A bought gripper doesn't match the hole pattern of a robot's tool flange, and this part sits between them. The flange has four M6 threads, 8 mm deep, on a 50 mm circle at 45°, 135°, 225° and 315°, a 6 mm pin hole at 90° on that circle, and a 31.5 mm recess, 6 mm deep. The gripper is 75 mm across and has a locating recess of 31.5 mm, 2.5 mm deep. Its own four M4 screws come from its side on a 66 mm circle at 125°, 175°, 305° and 355°, and reach 8 mm beyond its face. All angles run anticlockwise, seen from the gripper. The gripper must lie flat, at most 12 mm from the flange. The last joint can twist the connection with 34 N·m, and the joint before it can tilt it with as much. 2,000 arms a year each take one.

The adapter is a 6061 disc, 75 mm across like the gripper and 10 mm thick. A spigot of 31.46 mm on each side centres it in the flange and the gripper in turn: 3 mm long below, 2 mm above.

The thickness follows from the screws. The M6 heads must lie below the gripper's face, so their counterbores are 6.4 mm deep and leave a 3.6 mm floor. M6x10 screws then reach 6.4 mm into the flange. The gripper's M4 screws get 8 mm of thread in the 10 mm.

The M4 pairs are 28 mm apart in their narrow direction, so tilting at 34 N·m pulls about 34 / (2 × 0.028) = 610 N on each. No pin joins adapter and gripper, so these screws must hold the twist of 34 N·m by friction. Tightened to 2 N·m, each clamps with about 2,500 N, and at a friction of 0.15 the four hold 4 × 2,500 × 0.15 × 0.033 = 50 N·m. Between an M4 thread and the nearest M6 counterbore 1.9 mm of metal remains.

A hole reamed to 5.97 mm holds a pressed 6 mm dowel, which fixes the angle on the flange.

CAD program (CadQuery, mm):

```python
"""Gripper adapter."""

from math import cos, radians, sin
import cadquery as cq

EDGE = 0.6  # chamfer on turned edges
SLIP = 0.04  # play of a spigot, off the shaft
CLEAR = {2: 2.4, 2.5: 2.9, 3: 3.4, 4: 4.5, 6: 6.6, 8: 9}


def polar(radius, angle):
    return (radius * cos(radians(angle)), radius * sin(radians(angle)))


def evenly(count, first=0):
    return [first + 360 * k / count for k in range(count)]


def circle(diameter, angles):
    return [polar(diameter / 2, angle) for angle in angles]


TOOL_CIRCLE = 50
TOOL_RECESS = 31.5
ADAPTER = 10
GRIPPER_TURN = 60  # of the gripper on its adapter
GRIPPER_D = 75
GRIPPER_SPOTS = circle(66, [GRIPPER_TURN + angle for angle in (65, 115, 245, 295)])

# Its lower spigot fits ISO 9409-1-50-4-M6, the upper one centres the gripper.
spigots = (
    cq.Workplane("XY", origin=(0, 0, -3))
    .circle((TOOL_RECESS - SLIP) / 2)
    .extrude(3 + ADAPTER + 2)
)

piece = (
    cq.Workplane("XY")
    .circle(GRIPPER_D / 2)
    .extrude(ADAPTER)
    .faces("<Z or >Z")
    .edges()
    .chamfer(EDGE)
    .union(spigots)
    .faces(">Z")
    .workplane(origin=(0, 0, 0))
    .hole(22)
    .faces("<Z or >Z")
    .edges()
    .chamfer(EDGE)
)

top = cq.Workplane("XY", origin=(0, 0, ADAPTER))

result = (
    piece.copyWorkplane(top)
    # screw holes
    .pushPoints(circle(TOOL_CIRCLE, evenly(4, 45)))
    .cboreHole(CLEAR[6], 11, 6.4)
    # pin hole, reamed
    .copyWorkplane(top)
    .pushPoints(circle(TOOL_CIRCLE, [90]))
    .hole(5.97)
    # gripper threads
    .copyWorkplane(top)
    .pushPoints(GRIPPER_SPOTS)
    .hole(4)
)
```
